A drone's propeller hub rocks on a cross bolt so that gusts don't bend its shaft. One bearing is needed on each side, between the bolt and the hub.

Positions are measured along the bolt from the rotor's axis:

- Bolt: hardened stainless steel, 8 mm h8, fixed in a central tongue whose face is at 10 mm. The bolt's head, or the washer at its other end, is at 25 mm.
- Hub wall: from 18 to 23 mm, with a 10 mm hole split between two aluminium plates that close round the bearing.
- The hub must stay centred between the tongue's faces, yet rock freely by 8 degrees each way, once a turn.
- Load: 640 N of thrust and 40 N m of drive torque, shared by the two bearings.
- Spray, dust and no regular greasing.
- 12,000 a year.

Rocking through a few degrees never builds an oil film, so I want a plain bearing metal that bears slow, loaded rubbing on hardened steel and brings its own oil: oil-filled sintered bronze. The part is round throughout, so it is turned, bored and parted off from bar, with sharp tools that leave the pores open, and then filled with oil again under vacuum.

The drive torque loads it most: 40 N m over 41 mm between the hub's walls is 980 N, and with 320 N of thrust about 1,030 N. The bore bears over 14.6 mm of length, which gives an average of 9 MPa on the 8 mm bolt.

Solid phosphor bronze needs grease, and nothing here holds or brings any: such a bush would run dry and wear fast. Sintered bronze carries its oil in its pores. Rocking the full 8 degrees each way at 2,600 rpm, the bore rubs at 0.1 m/s, which with 9 MPa makes 0.9 MPa m/s; such bronze usually bears 1.8.

A 10 mm neck fits the hub's split hole. A 13 mm shoulder, 7.8 mm long, fills the space between tongue and wall but for 0.2 mm, so the same piece centres the hub and takes side thrust. The neck ends 0.2 mm short of the bolt's head, so tightening the bolt can't pinch the hub. The bore is 8.06 mm for free movement.

The part in CadQuery (millimetres):

```python
"""Teeter bush, of oil-filled sintered bronze. Its shoulder lies between the central tongue and the hub's wall.
z runs outward along the bolt; z = 0 is the shoulder's inner end, 10.2 mm from the rotor's axis."""

import cadquery as cq

TEETER_D = 8

BUSH_SHOULDER_D, BUSH_SHOULDER_L, BUSH_NECK_L = 13, 7.8, 6.8

bush = (
    cq.Workplane("XY")
    .circle(BUSH_SHOULDER_D / 2)
    .circle(TEETER_D / 2 + 0.03)
    .extrude(BUSH_SHOULDER_L)
    .union(
        cq.Workplane("XY", origin=(0, 0, BUSH_SHOULDER_L))
        .circle(TEETER_D / 2 + 1)
        .circle(TEETER_D / 2 + 0.03)
        .extrude(BUSH_NECK_L)
    )
)

result = bush
```
